Everything at the pivot of a pair of pruning shears is held together by this part, and 50,000 are needed a year. Measure forward from the rear face of a hardened bush, 15 mm across, with an 8 mm bore and a 0.8 mm chamfer at its mouth: the bush is 8 mm long and turns on this part, a 5 mm hook with a 6.3 mm square hole (corner radius 1.2 mm) starts at 8.4 mm and must hold it from turning, a 2 mm plate with a 6.1 mm hole follows, and then a 6.5 mm high M6 × 1 nut. The nut sets 0.02 mm of end play and must be able to draw up another 0.7 mm as faces wear. Cutting loads the joint sideways with 1,500 N, in sap and rain.

The bolt goes in from behind, through the round bush and into the square hole. So each step must pass through the one before it. A 6.2 mm square with 1.2 mm corners measures 7.8 mm across them, which clears the 8 mm bore.

The journal is ground to 7.96 mm and ends 7.72 mm from the head, 0.7 mm short of the hook. The square ends 0.7 mm below the hook's outer face. Both gaps let the nut draw the bolt forward as the faces wear. The tip stands 0.6 mm out of the nut, so the whole thread is used.

The head is 15 mm across, to cover the bush's face, and its 0.5 mm root radius sits inside the 0.8 mm chamfer.

Cold heading forms head and square in one blank of 16MnCr5, and the thread is rolled. Case-hardening gives the journal and head a wearing skin, but the thread is kept soft so that it stays tough.

The part in FreeCAD (millimetres):

```python
"""Pivot bolt."""

import FreeCAD as App
import Part
from FreeCAD import Vector

hook_t = 5
parting = -2
head_half = 7
head_bottom = parting - head_half
spot_depth = 1.6
flange_t = 1
journal_d, bolt_head_d, bolt_head_h, bolt_neck_r = 7.96, 15, 3, 0.5
square = 6.2
square_r = 1.2
thread_d, cup_r, cup_depth = 6, 3, 0.4  # M6 x 1
end_play, take_up = 0.02, 0.7  # as the nut is set, and how much further it can draw the bolt as the faces wear
plate_t = 2
plate_top = hook_t + plate_t
nut_h = 6.5
flange_seat = head_bottom + spot_depth
bolt_seat = flange_seat - flange_t - end_play
bolt_steps = (-take_up - bolt_seat, hook_t - take_up - bolt_seat, plate_top + nut_h + 0.6 - bolt_seat)  # ends of journal, square and thread

# The dome is level at the axis and falls to half the head's height at the rim
head_r = bolt_head_d / 2
dome_r = (head_r**2 + (bolt_head_h / 2) ** 2) / bolt_head_h
dome_mid = Vector(head_r / 2, 0, bolt_head_h - dome_r + (dome_r**2 - (head_r / 2) ** 2) ** 0.5)
tip_chamfer = 0.5


def circles(shape, radius, z):
    """Circular edges of the given radius about the axis, at height z."""
    return [
        e
        for e in shape.Edges
        if not e.Degenerated
        and isinstance(e.Curve, Part.Circle)
        and abs(e.Curve.Radius - radius) < 1e-4
        and abs(e.Curve.Center.z - z) < 1e-4
    ]


# The head stands on z = 0, the shank points to -z
top = Vector(0, 0, bolt_head_h)
rim = Vector(head_r, 0, bolt_head_h / 2)
dome = Part.Arc(top, dome_mid, rim).toShape()
outline = Part.makePolygon([
    rim,
    Vector(head_r, 0, 0),
    Vector(journal_d / 2, 0, 0),
    Vector(journal_d / 2, 0, -bolt_steps[0]),
    Vector(thread_d / 2, 0, -bolt_steps[0]),
    Vector(thread_d / 2, 0, tip_chamfer - bolt_steps[-1]),
    Vector(thread_d / 2 - tip_chamfer, 0, -bolt_steps[-1]),
    Vector(0, 0, -bolt_steps[-1]),
    top,
])
profile = Part.Face(Part.Wire([dome] + outline.Edges))
bolt = profile.revolve(Vector(0, 0, 0), Vector(0, 0, 1), 360)

# Rim of the dome
bolt = bolt.makeFillet(0.6, circles(bolt, head_r, bolt_head_h / 2))

# Round neck under the head
bolt = bolt.makeFillet(bolt_neck_r, circles(bolt, journal_d / 2, 0))

# Cupped tip
bolt = bolt.cut(Part.makeSphere(cup_r, Vector(0, 0, cup_depth - cup_r - bolt_steps[-1])))

# Square between journal and thread
shank = Part.makeBox(square, square, bolt_steps[1], Vector(-square / 2, -square / 2, -bolt_steps[1]))
corners = [e for e in shank.Edges if abs(e.tangentAt(e.FirstParameter).z) > 0.9]
bolt = bolt.fuse(shank.makeFillet(square_r, corners)).removeSplitter()

result = bolt
Part.show(result)
```
